Design the pipe that brings condensed refrigerant from the filter drier into the foamed cold box of a thermal shock tester, 120 a year.

Datum is the mouth of the first heat exchanger's upper front port. The drier's mouth lies 93 mm rearward, 172 mm lower and 107 mm out in the direction the port faces; it faces back towards the exchanger. Both sockets are 6.1 mm in bore and 8 mm deep.

A 10 mm suction pipe is in the way. It starts from a port 42 mm rearward at the same height, comes out 32 mm, runs rearward, then drops 108 mm rearward of the datum. The box's rear wall has its outer face 81 mm rearward. A 10 mm wide notch there, 55 mm below the datum and 32 mm out, is kept for this pipe.

It must bear 78 bar and help carry the 95 g drier.

The suction pipe decides this route. A feed pipe that ran straight rearward from its port would hit it, so this one first drops 55 mm and passes underneath through its notch.

I use 6 × 0.8 mm copper tube, CNC bent and brazed at both ends. At 78 bar the wall stress is 7.8 × 5.2 / (2 × 0.8) = 25 MPa, against a tensile strength of about 200 MPa.

From the port the centre line runs 32 mm out, 55 mm down, 93 mm rearward and 117 mm down, then turns to the drier. That makes four 90° bends, all at 12 mm radius, twice the diameter, so one bending tool does them all. The shortest straight between two bends is 55 - 24 = 31 mm, which leaves the bender something to clamp.

Outside the box the long drop lies 15 mm from the suction pipe's centre line, a gap of 15 - 5 - 3 = 7 mm. Each end has 8 mm in its socket.

CAD program (CadQuery, mm):

```python
"""Feed pipe. x runs rearward, z up, and the exchanger's port faces -y; the brief's datum, that port's mouth, lies at (399, 131.8, 262)."""

import cadquery as cq

THIN = 1.2
SOCKET = 8
HOSE_Z = 90
LIQUID = (6, 4.4)
BOX_Y = (72, 208)
PLATES, PORT_X, PORT_RISE, STUB, SPACER = (76, 206, 30), 21, 172, 15, 30
PORT_Y = BOX_Y[1] - THIN - SPACER - PLATES[2] - STUB
PIPE_Y, PORT_TOP = PORT_Y - 32, HOSE_Z + PORT_RISE
STAGE = 120
EXCHANGERS = [420 - i * STAGE for i in range(3)]  # warm to cold; high pressure falls in the front ports, the return rises in the rear ones
DRIER_AT = cq.Vector(492, -40, 90)
DRIER_L = 130


def pipe(size, *corners, radius=None):
    path = cq.Wire.makePolygon([cq.Vector(p) for p in corners]).fillet(radius or 2 * size[0])
    return (
        cq.Workplane("XZ", origin=corners[0])
        .circle(size[0] / 2)
        .circle(size[1] / 2)
        .sweep(path)
    )


def jumper(size, y, start, *via, end):
    """A pipe between two sockets that open along y, here the exchanger's toward -y and the drier's toward +y; its middle lies in the plane y."""
    middle = [(x, y, z) for x, z in [(start[0], start[2]), *via, (end[0], end[2])]]
    return pipe(size, start, *middle, end)


FEED_Z = PORT_TOP - 55

x = EXCHANGERS[0] - PORT_X

result = jumper(
    LIQUID,
    PIPE_Y,
    (x, PORT_Y + SOCKET, PORT_TOP),
    (x, FEED_Z),
    (DRIER_AT.x, FEED_Z),
    end=(DRIER_AT.x, DRIER_AT.y + DRIER_L / 2 - SOCKET, DRIER_AT.z),
)
```
